A 24 kg fan unit stands on four rubber mounts in a cabinet that opens only at the front. Two rails carry it. The unit slides in along them and is then bolted from below. Distances are from the inner face of the cabinet's back wall.

- Mounts: steel feet 30 mm across, tapped M8, at 99 and 469 mm. Their rubber needs 8 mm of free space on each side.
- Rubber-covered stop pins, tapped M8, stand at 64 and 422 mm. Under the rear one lies a disc 40 mm across, which stops the sliding mount.
- The back wall is 1.5 mm thick and has a slot of 16.2 × 2.2 mm for the rail's end.
- A prop under the front end has a 6 × 2 mm peg, 1.5 mm high, at 582 mm.
- The foam on the front cover begins at 615 mm.
- The fan turns at 2,800 rpm. The rail must be much stiffer than the mounts, which have 70 N/mm each.
- Two per machine, 800 a year.

A channel does three jobs here: it bears the mounts, guides them in and stays stiff over 582 mm. It is folded from 2 mm DC01, 50 mm wide and 16 mm high, with its flanges upward. The underside stays flat for the bolts and the prop.

Between the flanges there are 46 mm, which leaves the 30 mm mounts 8 mm on each side. The flat between the folds is 42 mm wide and takes the 40 mm stop disc.

Each mount brings about 24 × 9.81 / 4 = 59 N. With the front one 113 mm from the prop, the stress is about 59 × 113 / 260 = 26 MPa at its bolt hole. Stiffness decides the shape: a plain 50 × 2 mm strip has 33 mm⁴, the channel about 3,200.

Four 9 mm holes take the M8 bolts. A 16 mm tab enters the back wall, and a 6.5 mm hole takes the prop's peg. Both are welded.

The model, in build123d:

```python
"""Fan rail."""

from collections import namedtuple
from functools import cache
from math import hypot, radians, sin, tan
from build123d import *

SHEET = 1.5
DECK = 2
SEAM = 0.2  # between folded edges that are welded
CLEAR = {4: 4.5, 5: 5.5, 6: 6.6, 8: 9, 10: 11}
PEG_W = 6
FRONT_Y = -278
BACK_Y = 316
MID_Y = (FRONT_Y + BACK_Y) / 2
MOUNT_Y = (-175, 195)
MOUNT_D = 30
FAN_RAIL, FAN_RAIL_Y, RAIL_LEG_Y, RAIL_TAB = (50, 16), (-274, BACK_Y - 2 * SHEET), -270, 16  # wide, high; from, to
MOUNT_STOP_D = 40
SNUBBER_Y = (-128, MOUNT_Y[1] + (MOUNT_D + MOUNT_STOP_D) / 2)
Z = Vector(0, 0, 1)


def aim(point, way):
    """The place at a point whose z runs along way."""
    return Plane(point, z_dir=way).location


def corners(u0, u1, v0, v1):
    """A rectangle whose sides are LOW, RIGHT, HIGH and LEFT, in that order."""
    return [(u0, v0), (u1, v0), (u1, v1), (u0, v1)]


LOW, RIGHT, HIGH, LEFT = range(4)
Leg = namedtuple("Leg", "length turn short", defaults=(90, (None, None)))


def flange(root, legs, spans, t):
    """Folds that follow each other. root has x along the edge, y off the sheet and z through it; a span is the start and end of the bend, of the flat's root and of its tip."""
    solids = []
    for k, (leg, (bend, foot, tip)) in enumerate(zip(legs, spans)):
        hinge = Axis(root.from_local_coords((0, 0, 2 * t if leg.turn > 0 else -t)), root.x_dir * (1 if leg.turn > 0 else -1))
        section = Face(Wire.make_polygon([root.from_local_coords((x, 0, z)) for x, z in corners(*bend, 0, t)]))
        solids.append(Solid.revolve(section, abs(leg.turn), hinge))
        root = Plane(hinge.position + (root.origin - hinge.position).rotate(Axis((0, 0, 0), hinge.direction), abs(leg.turn)), root.x_dir, root.z_dir.rotate(Axis((0, 0, 0), root.x_dir), leg.turn))
        flat = leg.length - 2 * t * (1 if k == len(legs) - 1 else 2)
        outline = [(foot[0], 0), (foot[1], 0), (tip[1], flat), (tip[0], flat)]
        solids.append(Solid.extrude(Face(Wire.make_polygon([root.from_local_coords(p) for p in outline])), root.z_dir * t))
        root = Plane(root.from_local_coords((0, flat)), root.x_dir, root.z_dir)
    return solids


def folded(plane, outline, flanges, t=SHEET):
    """A sheet whose outside lies on plane, in outside sizes, with flanges {side: legs} folded toward the plane's z.
    Flanges that meet close corner to corner for the weld, and their lips are mitred."""
    points, n = [Vector(p) for p in outline], len(outline)
    ways = [(points[(k + 1) % n] - points[k]).normalized() for k in range(n)]
    back = [2 * t * (k in flanges) for k in range(n)]
    turns = [radians(ways[k - 1].get_angle(ways[k])) for k in range(n)]
    web = [points[k] + (ways[k] * back[k - 1] - ways[k - 1] * back[k]) / sin(turns[k]) for k in range(n)]
    with BuildPart() as part:
        with BuildSketch(plane):
            Polygon(*web, align=None)
        extrude(amount=t)
        for side, legs in flanges.items():
            spans = []
            for k, leg in enumerate(legs):
                ends = []
                for corner, neighbour, way, short in ((side, (side - 1) % n, 1, leg.short[0]), ((side + 1) % n, (side + 1) % n, -1, leg.short[1])):
                    end = ((web[corner] if short is None else points[corner]) - web[side]).dot(ways[side]) + way * (short or 0)
                    other, slope = flanges.get(neighbour, []), tan(turns[corner] / 2)
                    if short is None and other and k == 0:
                        ends.append((end + way * SEAM, *[end - way * (t * slope - SEAM / 2)] * 2))
                    elif short is None and other and leg.turn > 0:
                        mitre = (leg.length - 2 * t) * slope * (len(other) > k)
                        ends.append((end + way * SEAM, end + way * SEAM, end + way * (SEAM + mitre)))
                    else:
                        ends.append((end, end, end))
                spans.append(list(zip(*ends)))
            add(flange(Plane(plane.from_local_coords(web[side]), plane.origin - plane.from_local_coords(ways[side]), plane.z_dir), legs, [[(-a, -b) for a, b in span] for span in spans], t))
    return part.part


def drill(points, way, d, depth=4):
    """Holes through the sheet at these points."""
    with Locations(*[aim(p, way) for p in points]):
        Hole(d / 2, depth)


def peg_hole(t):
    return round(hypot(PEG_W, t) + SEAM, 1)


@cache
def make_fan_rail():
    """A channel in which two of the fan's mounts slide home over their bolt holes. They stand on its flat, 8 clear of its flanges.
    The back wall's inner face is y = 313, the front lies toward -y, and the channel's underside is z = 0"""
    (width, height), back = FAN_RAIL, FAN_RAIL_Y[1]
    with BuildPart() as part:
        add(folded(Plane.XY, corners(-width / 2, width / 2, *FAN_RAIL_Y), {LEFT: [Leg(height)], RIGHT: [Leg(height)]}, DECK))
        with Locations((0, back)):
            Box(RAIL_TAB, SHEET, DECK, align=(Align.CENTER, Align.MIN, Align.MIN))
        drill([(0, MID_Y + y) for y in MOUNT_Y + SNUBBER_Y], Z, CLEAR[8])
        drill([(0, RAIL_LEG_Y + DECK / 2)], Z, peg_hole(DECK))
    return part.part


result = make_fan_rail()
```
